- Carries one rotor of a spraying drone outboard of the arm's folding joint. Datum: the end at the joint; distances run outward.
- 0 to 44 mm: bonded in a 40.1 mm bore. An M4 key enters from the top at 5.5 mm.
- From 289.5 mm: gripped by a motor mount of 40.1 mm bore. A lamp's spigot fills that bore from 375.5 mm on.
- Rotor axis at 341.5 mm, up to 137 N upward.
- At 194 mm the supply leads leave through the top. A 23.5 mm rubber sleeve seals there around a 21 mm collar.
- Vibration, rain and spray drift.
- 2,000 pieces a year.

Two places need checking: the mouth of the joint and the lead port.

At the joint's mouth, 137 N × 297.5 mm = 41 N m. A 40 × 1 mm tube has a section modulus of 1,165 mm³, which gives 35 MPa. The 23 mm port removes much of the top wall and leaves about 620 mm³, but there the moment is only 137 N × 147.5 mm = 20 N m, or 33 MPa. At the port's edge the stress peaks at about three times this, 100 MPa. As the thrust comes and goes between nothing and 137 N, that is a swing of ±50 MPa, against a fatigue strength of about 160 MPa for bare 7075-T6 and roughly 100 MPa once anodised. The port therefore needs no reinforcement.

7075-T6 stock tube is sawn to 375 mm, 0.5 mm short of the lamp's spigot. The port squeezes the sleeve by 0.5 mm. It and the 4.2 mm key hole are drilled in one jig, both on top, so the key also sets the port upright. The tube is then anodised.

The model, in CadQuery:

```python
"""Outer tube."""

import cadquery as cq

MOTOR_R = 696.5
TUBE_D = 40
TUBE_WALL = 1
FOLD_X = 331
OUTER_TUBE_FROM = 24
KEY_X = 29.5
PEG_PLAY = 0.2
MOUNT_TO = 46
LAMP_SPIGOT = 12
OUTER_TUBE_L = MOTOR_R + MOUNT_TO - LAMP_SPIGOT - 0.5 - FOLD_X - OUTER_TUBE_FROM
ESC_X = -119.5
ESC_HOLE_X = -28
ESC_HOLE = 23

TUBE_PORT = MOTOR_R + ESC_X + ESC_HOLE_X - FOLD_X - OUTER_TUBE_FROM

result = (
    cq.Workplane("YZ")
    .circle(TUBE_D / 2)
    .circle(TUBE_D / 2 - TUBE_WALL)
    .extrude(OUTER_TUBE_L)
    .copyWorkplane(cq.Workplane("XY", origin=(0, 0, TUBE_D / 2)))
    .moveTo(KEY_X - OUTER_TUBE_FROM, 0)
    .circle((4 + PEG_PLAY) / 2)
    .cutBlind(-4)
    .moveTo(TUBE_PORT, 0)
    .circle(ESC_HOLE / 2)
    .cutBlind(-6)  # for the leads
)
```
